The head of a research robot doesn't move. This part joins it to the shoulder beam. Positions are from the trunk's middle: x sideways, y backward.

- Below: four spacers, 20 mm tall and 8 mm across, at x = ±44, y = -8 and 16. M4 screws come up through the beam and the spacers.
- Above: the printed head, with M3 threaded inserts in its floor at x = ±30, y = -48 and -6.
- The camera's cable rises from the beam at (0, -37) into a 22 mm hole in the head at (0, -27).
- A fan blows warm air up through the beam between x = ±27, y = -20 and 36. The air must get away.
- Nothing may stand out beyond the head, which is 134 mm wide.
- Allow 0.5 kg for the head, and ten times that in a fall.
- Ten robots a year, one in each.

The head's screws lie up to 40 mm ahead of the spacers, so the part is a short bracket in bending. A flat frame of 6061, 108 by 86 mm and 8 mm thick, does it and is milled from plate.

Eight millimetres gives the M4 screws from below a full thread, so no nuts are needed under the head. The head's M3 screws pass up through plain holes, and go in before the plate is set on its spacers.

A central window of 50 by 76 mm lets the cable through and gives the fan's air more height under the head, before it leaves sideways between the spacers. Two narrow windows beside it take out weight. Between them run 10 mm bars that carry the head's screws.

In a fall 49 N at the front screws, 40 mm ahead of the nearest spacer, bends bars 30 mm wide in all: 49 × 40 / 320 = 6 MPa. The thickness is there for the threads, not for strength.

The part in build123d (millimetres):

```python
"""Neck plate."""

from dataclasses import dataclass, replace
from math import radians, tan
from build123d import *

PITCH = {3: 0.5, 4: 0.7, 5: 0.8, 6: 1.0, 10: 1.5}
CLEARANCE = {3: 3.4, 4: 4.5, 5: 5.5, 6: 6.6, 10: 11}
COUNTERBORE = {3: 6.5, 4: 7.5, 5: 9, 6: 10.5}
DRILL_POINT = tan(radians(31)) / 2  # per mm of diameter
PLATE = 8
DOWN = (Align.CENTER, Align.CENTER, Align.MAX)
Z = Vector(0, 0, 1)


def frame(origin, z, x=None):
    return Location(Plane(origin=origin, x_dir=x, z_dir=z))


def facing(way, points):
    return [frame(point, way) for point in points]


def at_z(z):
    return Plane.XY.offset(z)


def window(plane, corners, radius=6):
    face = Face(Wire.make_polygon(corners))
    return plane * face.fillet_2d(radius, face.vertices())


def box_corners(u0, v0, u1, v1):
    return [(u0, v0), (u1, v0), (u1, v1), (u0, v1)]


def bore(places, diameter, depth):
    """Flat-bottomed holes, down each place's -z."""
    with Locations(*places):
        Cylinder(diameter / 2, depth, align=DOWN, mode=Mode.SUBTRACT)


def drill(places, diameter, depth):
    """Blind holes that end in the point of a 118 degree drill."""
    bore(places, diameter, depth)
    with Locations(*[p * Pos(0, 0, -depth) for p in places]):
        Cone(0, diameter / 2, diameter * DRILL_POINT, align=DOWN, mode=Mode.SUBTRACT)


def cut(faces, way, depth):
    extrude(faces, depth, dir=way, mode=Mode.SUBTRACT)


@dataclass(frozen=True)
class Screws:
    """Like screws. Each place lies on the outer face of the piece that they pass through, with z pointing out; their heads are sunk by sink."""
    d: int
    length: int
    thick: float
    sink: float
    places: list
    head: str = "Cap"

    name = property(lambda s: f"{s.head} screw M{s.d}x{s.length}")
    seats = property(lambda s: [p * Pos(0, 0, -s.sink) for p in s.places])
    mouths = property(lambda s: [p * Pos(0, 0, -s.thick) for p in s.places])
    engaged = property(lambda s: s.length + s.sink - s.thick)

    def at(self, place):
        return replace(self, places=[place * p for p in self.places])

    def clear(self):
        bore([p * Pos(0, 0, 1) for p in self.places], CLEARANCE[self.d], self.thick + 1)
        if self.sink:
            bore([p * Pos(0, 0, 1) for p in self.places], COUNTERBORE[self.d] + (self.head == "Button"), self.sink + 1)

    def tap(self, through=0):
        """The threads, blind or through a wall of that thickness."""
        depth = through or round(self.engaged + 2 * PITCH[self.d], 1)
        if not through:
            drill(self.mouths, self.d - PITCH[self.d], depth + 2 * PITCH[self.d])
        bore(self.mouths, self.d, depth)


BEAM_Z = 624
NECK_Z, NECK_PLATE, NECK_SPACER = 652, 8, 20
NECK_SCREWS = Screws(4, 35, PLATE + NECK_SPACER, 0, facing(-Z, [(x, y, BEAM_Z) for x in (-44, 44) for y in (-8, 16)]))
HEAD_SCREWS = Screws(3, 12, NECK_PLATE, 0, facing(-Z, [(x, y, NECK_Z) for x in (-30, 30) for y in (-48, -6)]))

with BuildPart() as plate:
    extrude(window(at_z(NECK_Z), box_corners(-54, -62, 54, 24), 6), NECK_PLATE, dir=Z)
    cut([window(at_z(NECK_Z), box_corners(*corners), 6) for corners in ((-25, -57, 25, 19), (35, -57, 49, -14), (-49, -57, -35, -14))], Z, NECK_PLATE)
    HEAD_SCREWS.clear()
    NECK_SCREWS.tap(through=NECK_PLATE)

result = plate.part
```
